Needed 200,000 times a year: the lid of a gear tray that swings with a robot vacuum's wheel, keeping grit out and steadying what stands in the tray. From the wheel's axle (forward, up, outward, mm) the tray's rim lies at 12 outward and wraps circles of radius 18.3 at (0, 0), 17.9 at (17.8, 8.3), 14 at (49, 13), 4.8 at (58, −3) and 3.4 at (−4, 20.5), with pilots for 2.2 screws at (24, −11.4), (36, 23.8) and (−4, 20.5). Two 2 mm gear pins at (17.8, 8.3) and (36.2, 6.1) end at 14, a pinion at (49, 13) ends at 6.9, a 4 mm pivot shaft at (58, −3) enters a wall at 16.8, and an open spring peg at (62.5, 31.5) ends at 12; the lid's upper edge meets the arm's stops with up to 30 N.

The lid is structural: it holds the far ends of both gear pins, gives the arm its second pivot bearing and takes the stop load on its edge. Glass-filled nylon, moulded 2 mm thick, does this without ribs.

- **Outline:** the same as the tray's rim, so the edges are flush.
- **Pin seats:** blind holes of 2.05 mm, 2.2 mm deep, with a lead-in so that both pins find them. Small pads outside keep 0.8 mm of skin over the ends.
- **Pinion stop:** a 3 mm peg reaches down to 7.5, 0.6 mm above the pinion, which then can't creep off its shaft.
- **Pivot:** an 8 mm boss with a 4.15 mm bore runs out to 16.5 and leaves 0.3 mm of side play at the wall.
- **Spring:** a lug closes the end of the open peg, so the hook can't slip off.

Three 2.6 mm holes pass the screws.

CAD program (CadQuery, mm):

```python
"""Right arm cover."""

import math
import cadquery as cq

DRAFT = 0.5
LARGE, SMALL = 2.9, 2.2  # thread-forming screws
CLEAR = {LARGE: 3.3, SMALL: 2.6}
STAGE_1, STAGE_2, STAGE_3 = (0.5, 12, 46), (0.6, 12, 50), (0.8, 11, 38)
SHIFT = 0.3
CASE_RIM = 12
CASE_TOP = 14
LOW_PLANE = (2.4, 6.9)
PIN_D = 2
WHEEL_W = 17
TRACK = 216
ARM_X = TRACK / 2 + WHEEL_W / 2 + 1
ARM_PIVOT, ARM_MOTOR, ARM_HORN = (58, -3), (49, 13), (62.5, 31.5)
ARM_SCREWS = [(24, -11.4), (36, 23.8), (-4, 20.5)]
PIVOT_D = 4
HOUSING_X = (80.3, 134)


def polar(r, angle, centre=(0, 0)):
    return centre[0] + r * math.cos(math.radians(angle)), centre[1] + r * math.sin(math.radians(angle))


def heading(a, b):
    return math.degrees(math.atan2(b[1] - a[1], b[0] - a[0]))


def disc(d, z0, z1, *spots):
    return cq.Workplane("XY", origin=(0, 0, z0)).pushPoints(spots).circle(d / 2).extrude(z1 - z0)


def wrap(*lobes, inset=0):
    """The outline of a band stretched round circles (x, y, r)."""
    lobes = [(x, y, r - inset) for x, y, r in lobes]
    outmost = [max(lobes, key=lambda c: c[0] * math.cos(t) + c[1] * math.sin(t) + c[2]) for t in (k * math.tau / 720 for k in range(720))]
    hull = [c for k, c in enumerate(outmost) if c != outmost[k - 1]]
    normals = [heading(a, b) - math.degrees(math.acos((a[2] - b[2]) / math.dist(a[:2], b[:2]))) for a, b in zip(hull, hull[1:] + hull[:1])]
    band = cq.Workplane("XY", origin=(0, 0, CASE_RIM)).moveTo(*polar(hull[0][2], normals[-1], hull[0]))
    for k, (a, b) in enumerate(zip(hull, hull[1:] + hull[:1])):
        middle = normals[k - 1] + (normals[k] - normals[k - 1]) % 360 / 2
        band = band.threePointArc(polar(a[2], middle, a), polar(a[2], normals[k], a))
        band = band.lineTo(*polar(b[2], normals[k], b))
    return band.close()


def lead_in(d, mouth, way, spot, size=0.4):
    """A chamfer at the mouth of a bore that runs that way along z."""
    return cq.Workplane(obj=cq.Solid.makeCone(
        d / 2 + size, d / 2 - size, 2 * size, cq.Vector(*spot, mouth), cq.Vector(0, 0, way)))


def centres(stage):
    return stage[0] * (stage[1] + stage[2]) / 2


def reach(stage):
    """The radius of a gearbox round the wheel of that stage."""
    return stage[0] * (stage[2] / 2 + 1 - SHIFT) + 2.7


def elbow(a, ra, b, rb):
    """The point that lies ra from a and rb from b, to the right of the line between them."""
    d = math.dist(a, b)
    return polar(ra, heading(a, b) - math.degrees(math.acos((ra ** 2 + d ** 2 - rb ** 2) / (2 * ra * d))), a)


ARM_SECOND = polar(centres(STAGE_3), 25)
ARM_FIRST = elbow(ARM_SECOND, centres(STAGE_2), ARM_MOTOR, centres(STAGE_1))
ARM_LOBES = [(0, 0, reach(STAGE_3)), (*ARM_SECOND, reach(STAGE_2)), (*ARM_MOTOR, 14.2), (*ARM_PIVOT, 5), (*ARM_SCREWS[2], 3.6)]


def gear_cover(cover, lobes, pins, screws, motor):
    cover = cover.union(wrap(*lobes, inset=0.2).extrude(CASE_TOP - CASE_RIM))
    cover = cover.union(disc(4, CASE_TOP, CASE_TOP + 1, *pins))
    cover = cover.cut(disc(PIN_D + 0.05, CASE_RIM, CASE_TOP + 0.2, *pins))
    for pin in pins:
        cover = cover.cut(lead_in(PIN_D, CASE_RIM, 1, pin))
    cover = cover.cut(disc(CLEAR[SMALL], CASE_RIM, CASE_TOP, *screws))
    # keeps the pinion on its shaft
    length = CASE_RIM - (LOW_PLANE[1] + 0.6)
    post = cq.Solid.makeCone(
        3 / 2, 3 / 2 - length * math.tan(math.radians(DRAFT)), length, cq.Vector(*motor, CASE_RIM), cq.Vector(0, 0, -1))
    return cover.union(cq.Workplane(obj=post))


def horn_lug():
    return wrap((*ARM_HORN, 3.3), (ARM_MOTOR[0] + 1, ARM_MOTOR[1] + 9, 4), (ARM_MOTOR[0] + 9.5, ARM_MOTOR[1], 4))


def make_right_arm_cover():
    top = HOUSING_X[1] - ARM_X
    cover = horn_lug().extrude(CASE_TOP - CASE_RIM)
    cover = gear_cover(cover, ARM_LOBES, [ARM_FIRST, ARM_SECOND], ARM_SCREWS, ARM_MOTOR)
    return (
        cover.union(disc(8, CASE_TOP, top, ARM_PIVOT))
        .cut(disc(PIVOT_D + 0.15, CASE_RIM, CASE_TOP + 3, ARM_PIVOT))
        .cut(lead_in(PIVOT_D + 0.15, top, -1, ARM_PIVOT, size=0.6))
    )


result = make_right_arm_cover()
```
